On each driven wheel of a small indoor robot, a plate clamps the wheel's nylon web against a hub behind it, and the makers need twenty a year. Taking the web's outer face as zero, the plate lies in a bearing seat 22 mm across and 7 mm deep; the web is bored 19.2 mm, and the hub's end, with three M3 threads on a 13 mm circle, lies 0.5 mm below zero. The screws have heads 2.4 mm high over 1 mm spring washers and must not stand out of the wheel, which passes 0.27 N m at stall.

The web offers only a narrow ring between its 19.2 mm bore and the 22 mm seat, so the plate fills the seat: 21.9 mm across, with 0.4 mm chamfers. It bears on the web alone, because the hub's end lies 0.5 mm lower.

Thickness is set by the screws. At 3 mm, plate, washer and head stack to 6.4 mm, which is 0.6 mm inside the wheel; at 4 mm the heads would stand out.

Friction on both sides of the web, at about 10 mm radius, needs 0.27 / (2 × 0.2 × 0.010) = 68 N of clamping, little for three M3 screws. Aluminium spreads their load without creeping. The disc is turned and parted off from bar, and its three 3.4 mm holes are drilled on the mill. The centre is bored 5.5 mm.

The model, in build123d:

```python
"""Hub plate."""

import math
from build123d import *

UP = (Align.CENTER, Align.CENTER, Align.MIN)
M3_CLEAR = 3.4
LEAD_IN = 0.4
HUB_D = 21.9
HUB_PCD = 13
HUB_SCREWS = 3
PLATE_T, PLATE_BORE = 3, 5.5


def polar(radius, angle):
    return radius * math.cos(math.radians(angle)), radius * math.sin(math.radians(angle))


def rims(part, d, *heights):
    """The round edges of diameter d at these heights."""
    return [e for e in part.edges().filter_by(GeomType.CIRCLE) if abs(2 * e.radius - d) < 0.01 and any(abs(e.arc_center.Z - z) < 0.01 for z in heights)]


HUB_HOLES = [polar(HUB_PCD / 2, k * 360 / HUB_SCREWS) for k in range(HUB_SCREWS)]

with BuildPart() as plate:
    Cylinder(HUB_D / 2, PLATE_T, align=UP)
    chamfer(rims(plate, HUB_D, 0, PLATE_T), LEAD_IN)
    Hole(PLATE_BORE / 2)
    with Locations(*HUB_HOLES):
        Hole(M3_CLEAR / 2)

result = plate.part
```
